- A small drone reads its height from a barometric sensor on its main board. Gusts from the rotors come in through the body's air slots and would disturb the reading. This part calms the air over the sensor but must let slow pressure changes through.
- Sensor: up to 3 mm square and 1 mm high, with its port on top.
- Board: flat and free of other parts round the sensor, over 8 x 8 mm.
- Room above the board: 6 mm.
- Load: none but its own weight and vibration. It must stay in place for the product's life.
- Dry air, 0 to 40 °C.
- Needed: 100,000 a year, placed by hand.

Air has to pass, but slowly, and that is what open-cell foam does. A moulded cap with a pinhole would need a tool of its own and could be blocked by one grain of dust.

I make it a 5 mm square. Over a 3 mm sensor this leaves a border of 1 mm on every side to glue to the board, and it stays inside the free 8 mm. At 3 mm thick, it still has about 2 mm of foam over the port where the sensor presses into it, and 3 mm of free height remains above.

The pad is cut from sheet on a steel-rule die. The corners have a 1 mm radius, so they don't lift when fingers brush them. It is the same from both sides and in all four directions, and nobody can place it the wrong way round.

CAD program (FreeCAD, mm):

```python
"""Barometer foam."""

import FreeCAD as App
import Part
from FreeCAD import Vector

FOAM_SIZE = 5
FOAM_T = 3


def pad_plan(size, thickness):
    pad = Part.makeBox(size, size, thickness, Vector(-size / 2, -size / 2, 0))
    corners = [e for e in pad.Edges if e.BoundBox.ZLength > thickness / 2]
    return pad.makeFillet(1, corners)


result = pad_plan(FOAM_SIZE, FOAM_T)
Part.show(result)
```
